A robot's forearm is a cast tube, 98 mm outside, with two hand holes for reaching the cables. Each needs a removable cover against spatter; the same cover serves both, so 800 are needed a year.
- Hand hole: 70 mm along the tube by 36 mm across.
- M4 threads in the tube, from the hole's centre: 48 mm either way along it, and 81° either way round it.
- The second hole's centre is 122 mm further along, and its cover must not overlap the first.
- The tube's end flanges begin 68 mm from the nearer hole's centre.
- It must go on from the side with both ends of the tube fitted.
- It rides far out on the arm, so keep it light.

I make it a rolled shell of 1 mm 5052 aluminium, cut flat by laser with its holes in, then rolled to the tube and painted. It carries no load, and once screwed down the tube keeps it in shape.

The screws lie 81° either side, so the shell must reach past them. I let it wrap 178°: that leaves 4.4 mm of metal outside the holes, and because it is just under half a turn it drops on from the side without being sprung open.

Length is 121 mm, which leaves 1 mm between the two covers and 7.5 mm to each flange. It overlaps the hand hole by 25.5 mm at each end. The holes are 5 mm for M4 screws, which allows half a millimetre each way for the rolling.

The model, in CadQuery:

```python
"""Tube cover."""

import math
import cadquery as cq

TUBE_R = 49
TUBE_COVER_LENGTH = 121
TUBE_COVER_T = 1
TUBE_COVER_ARC, TUBE_COVER_SCREWS = 178, [(x, a) for x in (-48, 48) for a in (-81, 81)]

outer_r = TUBE_R + TUBE_COVER_T
s = math.sin(math.radians(TUBE_COVER_ARC / 2))
c = math.cos(math.radians(TUBE_COVER_ARC / 2))

cover = (
    cq.Workplane("YZ")
    .moveTo(-TUBE_R * s, TUBE_R * c)
    .threePointArc((0, TUBE_R), (TUBE_R * s, TUBE_R * c))
    .lineTo(outer_r * s, outer_r * c)
    .threePointArc((0, outer_r), (-outer_r * s, outer_r * c))
    .close()
    .extrude(TUBE_COVER_LENGTH / 2, both=True)
)

for x, angle in TUBE_COVER_SCREWS:
    screw_hole = (
        cq.Workplane("XY", origin=(x, 0, outer_r))
        .circle(5 / 2)
        .extrude(-2 * TUBE_COVER_T)
        .rotate((0, 0, 0), (1, 0, 0), angle)
    )
    cover = cover.cut(screw_hole)

result = cover
```
